A servo reads its angle from a potentiometer, and this part joins that shaft to the brass output gear. Any play here makes the servo hunt, so there must be none from -10 to 50 °C. The torque is only the potentiometer's friction.

The gear offers a round pocket, 6.5 mm across and 1.7 deep, open downward, with a 0.3 mm chamfer at its mouth. In its roof is a 1.5 mm hole, 1.1 deep, 1.9 mm from the axis. The shaft comes up from below: 3.5 mm across with flats 2.0 mm apart, reaching 1.5 mm into the pocket. With the servo at mid travel, the flats face toward and away from that hole. A fixed post ends 0.3 mm below the pocket's mouth. Quantity: 100,000 a year.

No play means interference at every joint, and the part has to give without cracking, so I mould it in acetal.

The disc is 6.6 mm in the 6.5 mm pocket. At its smallest, 6.55 mm, and 30 K below room temperature, it shrinks about 0.02 mm more than the brass and still grips. It is 1.7 mm thick and fills the pocket.

A press fit alone could go in at any angle. A 1.55 mm peg, 0.9 mm long, enters the offset hole and fixes the slot's direction.

The slot is 1.95 mm wide and pinches the shaft's flats. Its rounded ends are 3.7 mm apart and leave the 3.5 mm shaft free there, so the flats alone set the angle. Lead-ins of 0.3 mm guide the shaft and the peg.

One side of the disc is cut flat, 2.6 mm from the axis, so that the stub of the moulding gate stays inside the circle.

CAD program (build123d, mm):

```python
"""Coupler."""

from build123d import *

UP = (Align.CENTER, Align.CENTER, Align.MIN)
LEAD_IN = 0.3
END_PLAY = 0.1
COUPLER_D, COUPLER_T, COUPLER_FLAT = 6.5, 1.7, 2.6
PEG_D = 1.5
PEG_L = 0.9
PEG_R = 1.9
COUPLER_PRESS, SLOT_PRESS = 0.1, 0.05  # no play in the feedback; the fixed post below the pocket shuts the coupler in
POT_SHAFT_D = 3.5
POT_FLATS = 2

with BuildPart() as coupler:
    Cylinder((COUPLER_D + COUPLER_PRESS) / 2, COUPLER_T, align=UP)
    with Locations((-PEG_R, 0, COUPLER_T)):
        Cylinder((PEG_D + SLOT_PRESS) / 2, PEG_L, align=UP)
    chamfer(coupler.edges().group_by(Axis.Z)[-1], LEAD_IN)
    with Locations((COUPLER_FLAT, 0)):  # flat for the gate's stub
        Box(COUPLER_D, COUPLER_D, COUPLER_T, align=(Align.MIN, Align.CENTER, Align.MIN), mode=Mode.SUBTRACT)
    with BuildSketch():
        Circle(POT_SHAFT_D / 2 + END_PLAY)
        Rectangle(POT_FLATS - SLOT_PRESS, COUPLER_D, mode=Mode.INTERSECT)
    extrude(amount=COUPLER_T, mode=Mode.SUBTRACT)
    chamfer(coupler.faces().sort_by(Axis.Z)[0].inner_wires()[0].edges(), LEAD_IN)

result = coupler.part
```
